The cover over a wine press's chain drive ends in a blunt prow, made of two side plates above and two below. Between the left and right plates a gap 80 mm wide stays open down the middle, and this part closes it.

Take the foremost point of the plates' inside edges as datum. From there the upper edges run 734 mm up and 419 mm back, to the cover's arched roof; the lower ones run 76 mm down and 24 mm back, to the cover's open bottom. The plates sweep back 24.4° on each side and are 2 mm thick, and their corners meet this part's corners for welding. It bears no load except knocks and the washing hose. One per press, 20 a year.

One strip of stainless 304 closes the whole gap. It is 80 mm wide, laser cut and folded once at the foremost point, by about 47°. Two separate strips would need another weld across the most visible spot, and a joint there would have to be ground and kept tight.

The thickness is 2 mm, like the plates, so both sides melt evenly in the corner welds. The strip's inner face follows the given edges and its metal lies outside them, which brings its long corners against those of the plates.

The upper leg is about 845 mm long and the lower one about 80 mm. The inside bend radius is 2 mm, equal to the sheet. Flat blank and single bend need no tool of their own.

The part in CadQuery (millimetres):

```python
"""Prow ridge."""

from math import radians, sqrt, tan
import cadquery as cq

FRAME_TOP = 1456
SHROUD_T = 2
SHROUD_FOOT_T = 3
RIGHT_ARCH_R = 716
RIGHT_ARCH_Z = 1556
PROW_Z = 1535
PROW_HALF = 40
PROW_RAKE = 29.7
CHIN_IN = 24
SHROUD_Z = FRAME_TOP + SHROUD_FOOT_T
Z = cq.Vector(0, 0, 1)


def beside(points, distance):
    """The line through points, moved to its left."""
    corners = [cq.Vector(*p) for p in points]
    normals = [Z.cross(b - a).normalized() for a, b in zip(corners, corners[1:])]
    moved = [c + (m + n) * (distance / (1 + m.dot(n))) for c, m, n in zip(corners, normals[:1] + normals, normals + normals[-1:])]
    return [(p.x, p.y) for p in moved]


def bend_radius(t):
    """Inside radius on the brake."""
    return t if t < 3 else {3: 5, 4: 6.5, 5: 8, 6: 12}[t]


PROW_LEAN = tan(radians(PROW_RAKE))

rise = RIGHT_ARCH_Z + sqrt((RIGHT_ARCH_R - SHROUD_T) ** 2 - PROW_HALF ** 2) - PROW_Z
near = [(-CHIN_IN, SHROUD_Z - PROW_Z), (0, 0), (-rise * PROW_LEAN, rise)]
far = beside(near, -SHROUD_T)

result = (
    cq.Workplane("XZ")
    .polyline(near + far[::-1])
    .close()
    .extrude(PROW_HALF, both=True)
    .edges(cq.selectors.NearestToPointSelector((0, 0, 0)))
    .fillet(bend_radius(SHROUD_T))
    .edges(">X")
    .fillet(bend_radius(SHROUD_T) + SHROUD_T)
)
```
